Case of a 2000 VA solar inverter hanging outdoors under a panel. Positions are x/z from the lower edge's middle, depths from the cover, in mm.
- Shed 89 W without a fan; -40 to 65 °C, IP67.
- Board 306x193, underside 20.8 deep, M3 screws: ±130/30, ±70/65, ±130/198, 20/30, 70/163, -70/198, 22/166.5, 22/199, 74/201, eight from -142.7/117.5 at 37.2 pitch.
- Beneath it, 2.3 high: eight switches from -127.2/128, eight diodes from -131.7/147, same pitch; bridge 48/184. Pads squeeze from 1.5 to 1.1.
- Cover 331x218, 2 mm cord seal, M4 screws: ±161/18.5, ±161/82.5, ±161/170, ±161/205, 0/4.5, ±95/4.5, 0/213.5, ±95/213.5.
- Rubber grommets, each end: z 50 (neck 43.2x13.1, tongue 46.5x17), z 188 (21.2x17.6, 26x21.5); tongues 3.6 thick, centred 4 inside. Leads pull 100 N.
- M4 earth ring -108/198, on a post 15 deep; the board's upper edge has a 12 mm wide notch for the post, down to z 192. 3.8 mm light pipe 89.5/33.5.
- Two M8 rail bolts 155 apart; M4 earth bracket.
- Within 420x300x45; one machining clamping; 200,000 yearly.

All 89 W must leave through the case's own skin. A plain box of this size has about 0.18 m². At an assumed 9 W/m²K it would run 89 / (9 x 0.18) = 55 K above the air. 26 long and 61 cross fins bring that to about 0.4 m². Only the air's share of the 9 W/m²K, about half, works on all of it, as fins radiate mostly to each other. That gives 89 / (4.5 x 0.4 + 4.5 x 0.18) = 34 K at best, and more where the 5 mm gaps lie across the rising air. In 65 °C air the case would reach 99 °C or more, too near the 105 °C that the board's capacitors bear, so the output has to be cut back in the hottest air.

Die-cast A380 gives floor, walls, fins and handle in one piece, without end joints to seal. The floor is 2.5 mm, the walls 4 mm.

Everything machined is reached from the open side, in one clamping. Posts and lands are milled together, so their 3.4 mm step (2.3 + 1.1) sets the pads' squeeze. The lead notches open to the rim and need no side drilling. A keyway round each holds the grommet's tongue against the pull. The 1.5 mm deep groove squeezes the 2 mm cord by 25%.

The 10 mm bolt slots open at the top and jog 8.5 mm sideways, so the case hangs on the loose bolts until they are tightened.

CAD program (build123d, mm):

```python
"""Housing."""

from functools import cache
from math import radians, tan
from build123d import *

LENGTH, HEIGHT, DEPTH, CORNER = 331, 218, 35.5, 15
END, MID = LENGTH / 2, HEIGHT / 2
SIDES = (-1, 1)
DRAFT = 1.5
CORE_DRAFT = 3
DRILL_POINT = 140
FLANGE, WALL_INSET, TRAY_DEPTH, TRAY_EDGE = 4, 6.5, 27, 3
RIM, FLOOR, FLOOR_EDGE, FOOT_BLEND = 10.5, 2.5, 1.5, 0.6
ROOM_DEPTH = TRAY_DEPTH - FLOOR
FIN_ROOT, FIN_CORNER, FIN_EDGE, FIN_INSET, ROOT_BLEND = 3.6, 7, 0.7, 0.3, 0.8
FIN_COUNT, FIN_PITCH, LOW_FIN = 26, 7, 26.5
FULL_FINS, FIN_SHORT = range(7, 22), 1.8
FIN_ROWS = [LOW_FIN + k * FIN_PITCH for k in range(FIN_COUNT)]
TOP_FIN = FIN_ROWS[-1]
CROSS_ROOT, CROSS_PITCH, CROSS_ABOVE, CROSS_BELOW, CROSS_DROP = 3.2, 10, 30, 31, 0.1
RIB_X, RIB_WIDTH, RIB_HEIGHT = (20, 70, 130), 8, 2
HANDLE_WIDTH, HANDLE_TOP, HANDLE_THICK, HANDLE_CORNER, HANDLE_EDGE = 213, 261, 8.5, 12, 1
GRIP_WIDTH, GRIP_HEIGHT, GRIP_CORNER, GRIP_CHAMFER = 102, 28.5, 9, 0.4
SLOT_WIDTH, SLOT_SPAN, SLOT_ENTRY, SLOT_SEAT = 10, 155, -4, 4.5
SLOT_END, SLOT_KNEE, SLOT_RAMP, SLOT_ROOF, SLOT_CORNER = 221.5, 238, 3, 248, 3
SLOTS = [side * SLOT_SPAN / 2 for side in SIDES]
BOND_Z = 253.5  # M4 hole for the earth bracket
POCKET_DEPTH, POCKET_WALL, POCKET_CORNER, GRIP_POCKETS = 5.5, 3, 2, ((4, 26.5), (29, 51.5))
LIGHT_X = 89.5
LIGHT_Z = LOW_FIN + FIN_PITCH
LIGHT_GAP = 13
LIGHT_HOLE = 4
SCREW_INSET = 4.5
BOSS_D, BOSS_DEPTH = 8, 10.5
SEAL_INSET = 8.5
GROOVE_WIDTH = 2.5
GROOVE_DEPTH = 1.5
GROOVE_STOCK = 0.3
GROOVE_DRAFT = 5
COVER_TAP, POST_TAP, EARTH_TAP = (4, 3.3, 7.1, 8.2), (3, 2.5, 4.2, 5), (4, 3.3, 8, 9.1)
DC_Z = 50
AC_Z = 188
DC_COLLAR = (50, 20, 7)
AC_COLLAR = (30, 24, 13)
DC_NOTCH, DC_KEYWAY, AC_NOTCH, AC_KEYWAY = (42, 12.5, 5), (46.5, 17, 6), (20, 17, 9), (26, 21.5, 11.5)
ENTRIES = [(side, *entry) for side in SIDES for entry in ((DC_Z, DC_COLLAR, DC_NOTCH, DC_KEYWAY), (AC_Z, AC_COLLAR, AC_NOTCH, AC_KEYWAY))]
LIP_THICK = 2
LIP_PLAY = 0.5
KEYWAY_INSET = 4
KEYWAY_WIDTH = 3.6
LIP_FACE = -RIM - LIP_PLAY - LIP_THICK
COVER_SCREWS = [(side * (END - SCREW_INSET), z) for side in SIDES for z in (DC_Z - 31.5, DC_Z + 32.5, AC_Z - 18, AC_Z + 17)]
COVER_SCREWS += [(x, z) for z in (SCREW_INSET, HEIGHT - SCREW_INSET) for x in (-95, 0, 95)]
BOARD_GAP = 3.7
BOARD_UNDER = ROOM_DEPTH - BOARD_GAP
POST_D = 6
POSTS = [(side * x, z) for side in SIDES for x, z in ((RIB_X[2], 30), (RIB_X[1], 65), (RIB_X[2], 198))]
FILTER_POST = (-RIB_X[1], 198)  # its screw also earths the board
POSTS += [(RIB_X[0], 30), (RIB_X[1], 163), FILTER_POST]
EARTH_X = -108
EARTH_Z = 198
EARTH_DEPTH = 15
EARTH_D = 8
EARTH_WEB = 3
STAGE_PITCH, STAGE_Z = 37.2, 138
STAGES = [((k - 3.5) * STAGE_PITCH, STAGE_Z) for k in range(8)]
POSTS += [(x - 12.5, FIN_ROWS[13]) for x, _ in STAGES] + [(22, FIN_ROWS[20]), (22, 199), (74, 201)]
FILTER_Z = 184
PACKAGE_HIGH = 2.3
SWITCHES = [(x + 3, z - 10, 0) for x, z in STAGES]
DIODES = [(x - 1.5, z + 9, 180) for x, z in STAGES]
BRIDGE_X = 48
PAD_CORNER = 1.5
PAD_FITTED = 1.1
LANDS, BRIDGE_LAND = [(x, z) for x, z, _ in SWITCHES + DIODES], (BRIDGE_X, FILTER_Z)
LAND_SIZE, BRIDGE_LAND_SIZE, LAND_DRAFT, SEAT_STOCK = (11, 11), (16, 37), 10, 0.3
LAND_DEPTH = BOARD_UNDER + PACKAGE_HIGH + PAD_FITTED
STANDING = (Align.CENTER, Align.CENTER, Align.MIN)


def lean(length, angle=DRAFT):
    return length * tan(radians(angle))


def level(depth):
    """The plane at that depth under the rim; it looks toward the fins."""
    return Plane.XZ.offset(depth)


def case_outline(inset=0, depth=0):
    with BuildSketch(level(depth)) as outline:
        with Locations((0, MID)):
            RectangleRounded(LENGTH - 2 * inset, HEIGHT - 2 * inset, CORNER - inset)
    return outline.sketch


def drafted(outline, length, angle=DRAFT):
    """An outline on a level, extruded toward the fins (a negative length: toward the cover) with its sides leaning in."""
    prisms = []
    for face in outline.faces():
        prism = Solid.extrude(face, (0, -length, 0))
        prisms.append(prism.draft(prism.faces().sort_by(Axis.Y)[1:-1], Plane(face.center(), z_dir=(0, -length, 0)), angle))
    return prisms


def pocket_cores(outline, depth):
    """Pockets that open toward the cover, with blended floors."""
    return [core.fillet(ROOT_BLEND, core.faces().sort_by(Axis.Y)[0].edges()) for core in drafted(outline, depth, CORE_DRAFT)]


def wall_plane(side, z):
    """An entry in an end wall: its z points out of the case and its y toward the cover."""
    return Plane((side * END, 0, z), x_dir=(0, 0, -side), z_dir=(side, 0, 0))


def u_outline(plane, width, depth, corner):
    with BuildSketch(plane) as outline:
        foot = width / 2 - lean(depth, CORE_DRAFT)
        Polygon((-width / 2, 0), (-foot, -depth), (foot, -depth), (width / 2, 0), align=None)
        fillet(outline.vertices().group_by(Axis.Y)[0], corner)
    return outline.sketch


def rounded(*corners):
    """A polygon; a corner's third number is its radius."""
    with BuildSketch() as outline:
        Polygon(*[corner[:2] for corner in corners], align=None)
        for u, v, *radius in corners:
            if any(radius):
                fillet(outline.vertices().sort_by_distance((u, v, 0))[0], *radius)
    return outline.sketch


def turned(*profile):
    """A body of revolution about z, from corners (diameter, z) or (diameter, z, radius)."""
    with BuildPart() as body:
        with BuildSketch(Plane.XZ):
            add(rounded(*[(d / 2, *rest) for d, *rest in profile]))
        revolve(axis=Axis.Z)
    return body.part


def tube(bore, outside, start, end):
    return turned((bore, start), (outside, start), (outside, end), (bore, end))


def tapped_hole(thread, drill, thread_depth, drill_depth):
    point = drill_depth + lean(drill / 2, 90 - DRILL_POINT / 2)
    return turned((0, 0), (thread, 0), (thread, thread_depth), (drill, thread_depth), (drill, drill_depth), (0, point))


@cache
def fin(start, end, root, depth=DEPTH):
    """A fin along x, from the flange to that depth."""
    with BuildPart() as blade:
        with BuildSketch(level(FLANGE)) as foot:
            with Locations(((start + end) / 2, 0)):
                Rectangle(end - start, root)
        add(drafted(foot.sketch, depth - FLANGE))
        fillet(blade.edges().group_by(Axis.Y)[0].sort_by(SortBy.LENGTH)[:2], FIN_CORNER)
        flanks = blade.faces().sort_by(SortBy.AREA)[-2:]
        fillet([e for flank in flanks for e in flank.edges().sort_by(Axis.Y)[:-1]], FIN_EDGE)
    return blade.part


def slot_outline(x, depth):
    entry, seat, half = x + SLOT_ENTRY, x + SLOT_SEAT, SLOT_WIDTH / 2
    with BuildSketch(level(depth)) as outline:
        with BuildLine():
            sides = Polyline((seat + half, SLOT_END + half), (seat + half, SLOT_ROOF), (entry + half, SLOT_ROOF),
                             (entry + half, HANDLE_TOP + half), (entry - half, HANDLE_TOP + half),
                             (entry - half, SLOT_KNEE + SLOT_RAMP), (seat - half, SLOT_KNEE), (seat - half, SLOT_END + half))
            ThreePointArc(sides @ 1, (seat, SLOT_END), sides @ 0)
        make_face()
        for corner in ((seat + half, SLOT_ROOF, 0), (entry - half, SLOT_KNEE + SLOT_RAMP, 0)):
            fillet(outline.vertices().sort_by_distance(corner)[0], SLOT_CORNER)
    return outline.sketch


def handle_pockets():
    """On the cover side: round the slots, and along the grip."""
    with BuildSketch() as pockets:
        with Locations((0, HEIGHT + POCKET_WALL / 3)):
            Rectangle(HANDLE_WIDTH - 2 * POCKET_WALL, HANDLE_TOP - HEIGHT - 4 * POCKET_WALL / 3, align=(Align.CENTER, Align.MIN))
            fillet(pockets.vertices().group_by(Axis.Y)[-1], HANDLE_CORNER - POCKET_WALL)
            Rectangle(GRIP_WIDTH + 2 * POCKET_WALL, HANDLE_TOP, mode=Mode.SUBTRACT)
        for x in SLOTS:
            for middle, low, high in ((x + SLOT_SEAT, HEIGHT, SLOT_ROOF + POCKET_WALL), (x + SLOT_ENTRY, SLOT_KNEE - POCKET_WALL / 2, HANDLE_TOP)):
                with Locations((middle, low)):
                    Rectangle(SLOT_WIDTH + 2 * POCKET_WALL, high - low, align=(Align.CENTER, Align.MIN), mode=Mode.SUBTRACT)
        for side in SIDES:
            for left, right in GRIP_POCKETS:
                with Locations((side * (left + right) / 2, (HEIGHT + GRIP_HEIGHT + HANDLE_TOP) / 2)):
                    Rectangle(right - left, HANDLE_TOP - HEIGHT - GRIP_HEIGHT - 2 * POCKET_WALL)
        fillet(pockets.vertices() - pockets.edges().filter_by(GeomType.CIRCLE).vertices(), POCKET_CORNER)
    return level(0) * pockets.sketch


def handle():
    root = HEIGHT - RIM
    with BuildPart() as plate:
        with BuildSketch(level(0)) as outline:
            with Locations((0, root)):
                Rectangle(HANDLE_WIDTH, HANDLE_TOP - root, align=(Align.CENTER, Align.MIN))
            fillet(outline.vertices().group_by(Axis.Y)[-1], HANDLE_CORNER)
        add(drafted(outline.sketch, HANDLE_THICK))
        with BuildSketch(level(HANDLE_THICK)) as grip:
            with Locations((0, HEIGHT + GRIP_HEIGHT / 2)):
                RectangleRounded(GRIP_WIDTH, GRIP_HEIGHT, GRIP_CORNER)
        add(drafted(grip.sketch, -HANDLE_THICK), mode=Mode.SUBTRACT)
        for x in SLOTS:
            add(drafted(slot_outline(x, HANDLE_THICK), -HANDLE_THICK), mode=Mode.SUBTRACT)
        fillet(plate.faces().sort_by(Axis.Y)[0].edges().sort_by(Axis.Z)[1:], HANDLE_EDGE)
        add(pocket_cores(handle_pockets(), POCKET_DEPTH), mode=Mode.SUBTRACT)
    return plate.part


def tub(inset, depth, edge):
    with BuildPart() as body:
        add(drafted(case_outline(inset), depth))
        fillet(body.faces().sort_by(Axis.Y)[0].edges(), edge)
    return body.part


def rooted(body, blades, cut=None):
    """The body with fins on it, blended at their roots; not where it is cut off, at the flange and at that z."""
    finned = body.fuse(*blades)
    roots = [(edge, edge.center()) for edge in new_edges(body, *blades, combined=finned)]
    return finned.fillet(ROOT_BLEND, [edge for edge, at in roots if round(at.Y, 3) != -FLANGE and round(at.Z, 3) != cut])


def finned_tray():
    tray = tub(WALL_INSET, TRAY_DEPTH, TRAY_EDGE).split(level(FLANGE))
    # Long fins: those at the grommets end short, and one is broken at the status light
    blades = []
    for k, z in enumerate(FIN_ROWS):
        reach = END - (FIN_INSET if k in FULL_FINS else FIN_SHORT)
        spans = [(-reach, LIGHT_X - LIGHT_GAP / 2), (LIGHT_X + LIGHT_GAP / 2, reach)] if z == LIGHT_Z else [(-reach, reach)]
        blades += [Pos(0, 0, z) * fin(*span, FIN_ROOT) for span in spans]
    zones = [rooted(tray, blades)]
    # Cross fins, which run out in the first and last long fin
    for count, start, turn, length, keep in ((CROSS_ABOVE, TOP_FIN, -90, HEIGHT - TOP_FIN, Keep.TOP), (CROSS_BELOW, LOW_FIN, 90, LOW_FIN, Keep.BOTTOM)):
        blade = fin(FIN_INSET - length, length - FIN_INSET, CROSS_ROOT, DEPTH - CROSS_DROP).split(Plane.YZ)
        blades = [Pos((k - (count - 1) / 2) * CROSS_PITCH, 0, start) * Rot(0, turn, 0) * blade for k in range(count)]
        zones.append(rooted(tray.split(Plane.XY.offset(start), keep), blades, start))
    return zones


def keyway(size):
    """A groove round an entry's notch, on its wall plane; the grommet's tongue fills it."""
    with BuildPart() as groove:
        extrude(u_outline(Plane.XY.offset(-KEYWAY_INSET), *size), KEYWAY_WIDTH / 2, both=True)
        draft(groove.faces().filter_by(Axis.Z), level(0), DRAFT)
    return groove.part


def seal_groove(stock=0, angle=0):
    path, half, depth = case_outline(SEAL_INSET).wire(), GROOVE_WIDTH / 2 - stock, GROOVE_DEPTH - stock
    with BuildPart() as groove:
        with BuildSketch(Plane(path @ 0, x_dir=(0, -1, 0), z_dir=path % 0)):
            Polygon((0, -half), (depth, lean(depth, angle) - half), (depth, half - lean(depth, angle)), (0, half), align=None)
        sweep(path=path)
    return groove.part


def land_outlines(depth, margin=0):
    with BuildSketch(level(depth)) as lands:
        for spots, size in ((LANDS, LAND_SIZE), ([BRIDGE_LAND], BRIDGE_LAND_SIZE)):
            with Locations(*spots):
                RectangleRounded(*[side + 2 * margin for side in size], PAD_CORNER + margin)
    return lands.sketch


def room():
    """What the die's core leaves open: the room with its notches and seal groove, less posts and lands."""
    with BuildPart() as core:
        add(tub(RIM, ROOM_DEPTH, FLOOR_EDGE))
        for side, z, _, notch, groove in ENTRIES:
            extrude(u_outline(wall_plane(side, z), *notch), LIP_FACE)
            add(wall_plane(side, z) * keyway(groove))
        add(seal_groove(GROOVE_STOCK, GROOVE_DRAFT))
        for spots, d, depth in ((POSTS, POST_D, BOARD_UNDER - SEAT_STOCK), ([(EARTH_X, EARTH_Z)], EARTH_D, EARTH_DEPTH)):
            high = ROOM_DEPTH - depth
            with Locations(level(depth)), Locations(*spots):
                Cone(d / 2, d / 2 + lean(high, CORE_DRAFT), high, align=STANDING, mode=Mode.SUBTRACT)
        # A web ties the earth post to the wall
        with BuildSketch(level(ROOM_DEPTH)) as web:
            with Locations((EARTH_X, EARTH_Z)):
                Rectangle(EARTH_WEB, HEIGHT - RIM - EARTH_Z, align=(Align.CENTER, Align.MIN))
        add(drafted(web.sketch, EARTH_DEPTH - ROOM_DEPTH, CORE_DRAFT), mode=Mode.SUBTRACT)
        add(drafted(land_outlines(ROOM_DEPTH), LAND_DEPTH - SEAT_STOCK - ROOM_DEPTH, LAND_DRAFT), mode=Mode.SUBTRACT)
        fillet(core.faces().sort_by(Axis.Y)[0].inner_wires().edges(), FOOT_BLEND)
    return core.part


def casting():
    """The housing before it is machined."""
    with BuildPart() as housing:
        # Flange and handle
        add([*drafted(case_outline(), FLANGE), handle()])
        # Low ribs across the floor
        with BuildSketch(level(TRAY_DEPTH)) as ribs:
            with Locations(*[(side * x, (LOW_FIN + TOP_FIN) / 2) for side in SIDES for x in RIB_X]):
                Rectangle(RIB_WIDTH, TOP_FIN - LOW_FIN)
        add(drafted(ribs.sketch, RIB_HEIGHT, CORE_DRAFT))
        # Bosses for the cover screws
        with BuildSketch(level(FLANGE)) as bosses:
            for x, z in COVER_SCREWS:
                inward = Vector(-x, 0) if abs(x) == END - SCREW_INSET else Vector(0, MID - z)
                SlotCenterPoint(Vector(x, z) + inward.normalized() * SCREW_INSET / 2, (x, z), BOSS_D)
                if z in FIN_ROWS:
                    with Locations(Vector(x, z) + inward.normalized() * SCREW_INSET / 3):
                        Rectangle(SCREW_INSET - ROOT_BLEND, 2 * FIN_PITCH)
        add(drafted(bosses.sketch, BOSS_DEPTH - FLANGE, CORE_DRAFT))
        # Collars round the entries
        for side, z, collar, *_ in ENTRIES:
            face = Plane(wall_plane(side, z).offset(-FIN_INSET / 2).location * Rot(DRAFT, 0, 0))
            extrude(u_outline(face, *collar), RIM, dir=(-side, 0, 0))
        add(finned_tray(), clean=False)
        add(room(), clean=False, mode=Mode.SUBTRACT)
    return housing.part


holes = [level(depth) * Pos(spot) * tapped_hole(*tap) for spots, depth, tap in (
    (COVER_SCREWS, 0, COVER_TAP), (POSTS, BOARD_UNDER, POST_TAP), ([(EARTH_X, EARTH_Z)], EARTH_DEPTH, EARTH_TAP)) for spot in spots]
holes.append(level(ROOM_DEPTH) * Pos(LIGHT_X, LIGHT_Z) * Solid.make_cylinder(LIGHT_HOLE / 2, FLOOR))
holes.append(level(0) * Pos(0, BOND_Z) * Solid.make_cylinder(EARTH_TAP[0] / 2, HANDLE_THICK))
# Posts and lands are milled, so that the step between them sets the pads' squeeze
stock = drafted(land_outlines(LAND_DEPTH, FOOT_BLEND), -2 * SEAT_STOCK)
stock += [level(BOARD_UNDER) * Pos(spot) * tube(0, POST_D + FOOT_BLEND, -2 * SEAT_STOCK, 0) for spot in POSTS]
with BuildPart() as housing:
    add(casting(), clean=False)
    # The parting line's edge is broken where the fingers bear
    with BuildSketch(level(0)) as grip:
        with Locations((0, HEIGHT + GRIP_HEIGHT / 2)):
            RectangleRounded(GRIP_WIDTH + 2 * GRIP_CHAMFER, GRIP_HEIGHT + 2 * GRIP_CHAMFER, GRIP_CORNER + GRIP_CHAMFER)
    add([*stock, *holes, seal_groove(), *drafted(grip.sketch, HANDLE_EDGE, 45)], clean=False, mode=Mode.SUBTRACT)

result = housing.part
```
